This conductor takes 57.7 A, and 1.3 kA in a short circuit, from a transformer's low-voltage winding out from under the core's upper clamp and up to a flexible link. Measured forward from the coil's axis and up from the coil's top, the winding ends in an upright 8 × 2.8 mm copper strip whose front face is 69.4 forward and which stands from -10 to +6; the way out is a space 15 high above the coil, with a board over it that reaches 105 forward. The conductor then rises past the clamp through an insulating guide at heights 120 to 130, with a slot 18 × 3 centred 108 forward, and meets the link's M6 cable lug at 149; it works in oil of up to 115 °C, needs room for 2 mm of paper round it over the coil, and 1,500 are made a year.

The path is a double bend: up, forward, and up again. A flat copper bar, laser-cut and folded twice, follows it without a joint.

- **Section:** 15 × 2 = 30 mm², so 57.7 A gives 1.9 A/mm². Beside the lug's hole 16.8 mm² remain, or 3.4 A/mm² over a few millimetres.
- **Foot:** it starts at -8 and laps the winding's strip by 14 mm. That gives 14 × 8 = 112 mm² of brazed face, five times the strip's own section.
- **Level run:** centred 10 above the coil. With 2 mm of paper it fills heights 7 to 13 of the 15 available.
- **Riser:** 108 forward, which passes the board's edge by 2 mm and stands in the middle of the guide's slot.
- **Top:** a Ø6.6 hole at 149, 19 above the guide, so lug and bolt stay clear of it. The bar ends at 159.

The bends have an inside radius of 2, equal to the thickness. The bar is tinned for the bolted joint, with the foot masked for brazing.

CAD program (CadQuery, mm):

```python
"""Line bar."""

import cadquery as cq

CLEARANCE = {5: 5.5, 6: 6.6, 8: 9, 10: 11, 12: 13.5}
FOOT_H = 25
PAN_T = 4
FLOOR_Z = FOOT_H + PAN_T
WINDOW_H = 264
PACKETS = ((100, 45), (85, 69), (65, 88), (40, 102))  # strip width and stack over it: four steps, 80 cm2 of iron
YOKE_H = PACKETS[0][0]
SKID_H = 25
BOARD_T = 2
SHIELD_T = 5
CORE_Z = FLOOR_Z + SKID_H + BOARD_T
WINDOW_Z = CORE_Z + YOKE_H
TAKE_UP = 4
PRESS_H = WINDOW_H - TAKE_UP
COIL_H = 220
WINDING_H = 200
BLOCK_H = (PRESS_H - COIL_H) / 2 - SHIELD_T
COIL_Z = WINDOW_Z + SHIELD_T + BLOCK_H
COIL_TOP = COIL_Z + COIL_H
EDGE_RING_H = (COIL_H - WINDING_H) / 2
BAR_W = 15
BAR_T = 2
BAR_FOOT = 2
FINISH_Y, LINE_BAR_Y, LINE_BAR_TOP = -70.4, -108, 555  # from the winding's outer layer
BAR_LEVEL, BAR_HOLE_INSET = 10, 10

# From the end of the LV strip, out under the upper clamp and up in front of it. z = 0 is the coil's top.
root_y = FINISH_Y
y = LINE_BAR_Y
top = LINE_BAR_TOP - COIL_TOP
foot = BAR_FOOT - EDGE_RING_H
half_t = BAR_T / 2

nearest = cq.selectors.NearestToPointSelector
inside_bends = nearest((0, root_y - half_t, BAR_LEVEL - half_t)) + nearest((0, y + half_t, BAR_LEVEL + half_t))
outside_bends = nearest((0, root_y + half_t, BAR_LEVEL + half_t)) + nearest((0, y - half_t, BAR_LEVEL - half_t))

bar = (
    cq.Workplane("YZ")
    .polyline([
        (root_y + half_t, foot),
        (root_y + half_t, BAR_LEVEL + half_t),
        (y + half_t, BAR_LEVEL + half_t),
        (y + half_t, top),
        (y - half_t, top),
        (y - half_t, BAR_LEVEL - half_t),
        (root_y - half_t, BAR_LEVEL - half_t),
        (root_y - half_t, foot),
    ])
    .close()
    .extrude(BAR_W / 2, both=True)
    .edges("|X").edges(inside_bends).fillet(BAR_T)
    .edges("|X").edges(outside_bends).fillet(2 * BAR_T)
    .copyWorkplane(cq.Workplane("XZ", origin=(0, y, top - BAR_HOLE_INSET)))
    .circle(CLEARANCE[6] / 2)
    .cutThruAll()
)

result = bar
```
